In a water monitor's head, 390 l/min at up to 5.5 bar must get from the swivel block to the nozzle. The block has a 47 mm socket, 9.5 mm deep, and a 40 mm waterway. A 3 mm instrument plate, with its near face 42 mm ahead of the block, must be clamped and centred between this part and the nozzle's flange, which lies on the plate's far face and has a 47 mm socket too. Four M6 screws on a 66 mm circle run alongside from nozzle to block and pull the stack together with about 5 kN each. The joints must come apart for service and seal again without sealant. We need 20 pieces a year.

Since the screws already hold the stack, this can be a plain tube that plugs in at both ends. Each end is a spigot of 46.95 mm, 9 mm long, with an O-ring of 2 mm cord on a 44 mm groove floor. The ring is squeezed to 1.5 mm in the 47 mm socket, and 2 mm of wall is left under it.

The body is 54 mm across, 3 mm inside the screws, and 42 mm long. Its front shoulder presses on the plate. A 49 mm step centres the plate and ends 0.3 mm short of its far face, so the nozzle clamps the plate and not the step. The step also makes the plate's hole larger than the spigot, so the O-ring passes it untouched. Round the plate's 49.3 mm hole the shoulder bears on about 380 mm²: 20 kN gives 52 MPa.

I turn it from 6061 with a 40 mm bore and hard anodise it against wear by water and rings.

CAD program (CadQuery, mm):

```python
"""Barrel. z runs forward with the water: the swivel block's face is at z = 50, the plate's far face at z = 95."""

import cadquery as cq

LEAD_IN = 0.5
SLIP = 0.05  # a pilot is this much under its bore
WATER_BORE = 40
SPIGOT_D, SPIGOT_L = 47, 9  # the plug-in joints of the waterway
PLATE_PILOT, PLATE_PLAY = 49, 0.3  # a plate in such a joint sits on this step, so that its hole passes the O-ring untouched
THIN_GROOVE = (1.5, 2.7)
SHEET = 3
SWIVEL_Z = 50
BULKHEAD_Z = 95
BARREL_D = 54


def spigot(z, way):
    """The outside of a plug-in joint from its shoulder at z to its end, with the groove of its O-ring."""
    d, (depth, width), end = SPIGOT_D - SLIP, THIN_GROOVE, z + way * SPIGOT_L
    return [(d, end - way * (2.5 + width)), (SPIGOT_D - 2 * depth, end - way * (2.5 + width)), (SPIGOT_D - 2 * depth, end - way * 2.5), (d, end - way * 2.5), (d, end, LEAD_IN)]


C = LEAD_IN
BARREL_OUTLINE = [*spigot(SWIVEL_Z, -1)[::-1], (SPIGOT_D - SLIP, SWIVEL_Z), (BARREL_D, SWIVEL_Z), (BARREL_D, BULKHEAD_Z - SHEET), (PLATE_PILOT, BULKHEAD_Z - SHEET), (PLATE_PILOT, BULKHEAD_Z - PLATE_PLAY, C),
                  (SPIGOT_D - SLIP, BULKHEAD_Z - PLATE_PLAY), *spigot(BULKHEAD_Z, 1), (WATER_BORE, BULKHEAD_Z + SPIGOT_L), (WATER_BORE, SWIVEL_Z - SPIGOT_L)]


def corners(outline):
    """An outline as (radius, z) corners, its chamfers written out."""
    points, out = [cq.Vector(p[0] / 2, p[1]) for p in outline], []
    for k, p in enumerate(points):
        ends = [p + (points[j % len(points)] - p).normalized() * outline[k][2] for j in (k - 1, k + 1)] if len(outline[k]) > 2 else [p]
        out += [(q.x, q.y) for q in ends]
    return out


result = (
    cq.Workplane("XZ")
    .polyline(corners(BARREL_OUTLINE))
    .close()
    .revolve(360, (0, 0, 0), (0, 1, 0))
)
```
